- Hinge pin between a short coupler and the folding wing of a solar array.
- Along its axis, from the outer face of the first cheek at 0: cheek from 0 to 8 mm, gap to 48 mm, second cheek to 56 mm. Both cheeks have 25 mm reamed holes.
- In the gap turns the coupler's sleeve, 39 mm long. It has a dry PTFE liner at each end, 15 mm long with 25 mm bore, set in 0.5 mm.
- The pin must not turn in the cheeks; all sliding belongs in the liners, which get no grease.
- It goes in from one side and must come out again for service.
- Load: 70 kN across the pin under snow. It swings slowly, about once a day.
- Rain, dust, frost. 80 a year.

Each end passes 35 kN from the middle of a liner to the middle of a cheek, 12.5 mm apart. On a 24.9 mm shank that is about 290 MPa of bending, so I take quenched and tempered 42CrMo4.

PTFE liners last only on a smooth, rustproof surface. The pin is therefore turned, ground and hard-chromed where they run. Each liner bears 70,000 / (2 × 15 × 25) = 93 MPa.

A head of 34 mm, 4 mm thick, stops the pin on one side. Under it the first 7 mm measure 25.04 mm, a drive fit in the first cheek that keeps the pin from turning. Beyond that the shank is 0.1 mm under the hole, so it slides through the liners and the second cheek without scraping.

A groove for a standard 25 mm circlip starts at 56.5 mm, half a millimetre past the second cheek. Take the clip off, and the pin can be driven back out.

The model, in CadQuery:

```python
"""Wing pin."""

import cadquery as cq

LEAD_IN = 1  # chamfer on pins, shafts and bores
DRIVE_FIT = 0.04  # keeps a pin from turning in its first cheek; head and circlip hold it in
RUNNING = 0.1  # a pin is this much smaller than its bush; the pin's chrome and the sleeve's press leave a third of it
WING_RIB_W = 40
PIN_D = 25
PIN_HEAD_D = 34
PIN_HEAD_H = 4
PIN_TAIL = 5
CHEEK_T = 8
SIDE_PLAY = 0.5
CIRCLIPS = {16: (1, 15.2, 1.1, 3.7, 2.2), 25: (1.2, 23.9, 1.3, 4.4, 3), 40: (1.75, 37.5, 1.85, 6, 4.4)}  # DIN 471: thickness, groove, slot, lug, width


def turned(*profile):
    """A piece turned about Z from its half section (diameter, z)."""
    return cq.Workplane("XZ").polyline([(d / 2, z) for d, z in profile]).close().revolve(360, (0, 0), (0, 1))


WING_GRIP = WING_RIB_W + 2 * CHEEK_T


def pin_profile(d, grip):
    """A headed pin: the head lies under z = 0, the first cheek holds it tight, and the circlip's groove begins beyond the grip."""
    _, groove, slot, _, _ = CIRCLIPS[d]
    head, shank, start, end = d + PIN_HEAD_D - PIN_D, d - RUNNING, grip + SIDE_PLAY, grip + SIDE_PLAY + PIN_TAIL
    return [(head - 1, -PIN_HEAD_H), (head, 0.5 - PIN_HEAD_H), (head, 0), (d + DRIVE_FIT, 0), (d + DRIVE_FIT, CHEEK_T - 1), (shank, CHEEK_T),
            (shank, start), (groove, start), (groove, start + slot), (shank, start + slot), (shank, end - LEAD_IN), (shank - 2 * LEAD_IN, end)]


d = PIN_D
grip = WING_GRIP

profile = pin_profile(d, grip)

result = turned((0, profile[0][1]), *profile, (0, profile[-1][1]))
```
